A pipette charges at 5 V in a stand whose two sprung pins enter its shoulders from below. Each pin needs a fixed contact on the circuit board. Dimensions are for one side; the other is its mirror image. Distances are from the board's centre line, heights from its front face.

1. The pin is 2 mm across with a rounded end. It travels parallel to the board, square to the board's lower edge. Its axis is at 16.9 mm, height 0.6 mm, and it presses with 2 N.
2. The board is 1.2 mm thick, with two 1.1 mm plated holes at 7.6 and 10 mm. Beyond 12.5 mm its edge steps back to 0.3 mm behind the holes' centre line.
3. The housing wall begins at 17.8 mm.
4. Spilled ethanol or bleach may reach it.
5. 20,000 a year, the same piece for both sides if possible.

The pin brings its own spring, so this contact can be a rigid flat blade. It is blanked from 0.4 mm brass and nickel plated against spills. Because it is flat, turning it over makes the contact for the other side, and one tool serves both.

Two legs, 0.8 mm wide and 2 mm long, go through the board and stand 0.8 mm out behind for soldering.

Outside the legs the blade drops 1.4 mm below the board's front face and lies in front of its stepped edge. The gap is drawn as 0.1 mm, and it must be closed before soldering. The pin presses 6.9 mm beyond the nearer leg, where a brass strip 2.8 x 0.4 mm in section needs about 1.5 N to bend by 0.1 mm, so with the gap left open the legs and their solder would carry most of the 2 N. Hold the blade against the stepped edge while it is soldered; the holes give the legs 0.17 mm of play that way. The board then backs the blade from the start and the solder is spared most of the bending.

The contact area runs from 1.4 mm below the front face to 2.8 mm above it, about 2 mm to either side of the pin's axis. Outward it ends at 17.4 mm, only 0.5 mm past that axis, because the housing wall leaves no more room.

CAD program (OpenSCAD, mm):

```openscad
// Charging contact. A flat blade that stands on the board behind a shoulder hole.

$fn = 96;

CONTACT_T = 0.4;
CONTACT_LEGS = [7.6, 10];
LEG_W = 0.8;
LEG_L = 2;
CONTACT_OUTLINE = [
    [CONTACT_LEGS[0] - 1.2, 0],
    for (x = CONTACT_LEGS, p = [[-1, 0], [-1, -LEG_L], [1, -LEG_L], [1, 0]])
        [x + p[0] * LEG_W / 2, p[1]],
    [14, 0], [14, -1.4], [17.4, -1.4], [17.4, 2.8], [CONTACT_LEGS[0] - 1.2, 2.8]
];

module contact() {
    linear_extrude(height = CONTACT_T)
        polygon(CONTACT_OUTLINE);
}

contact();
```
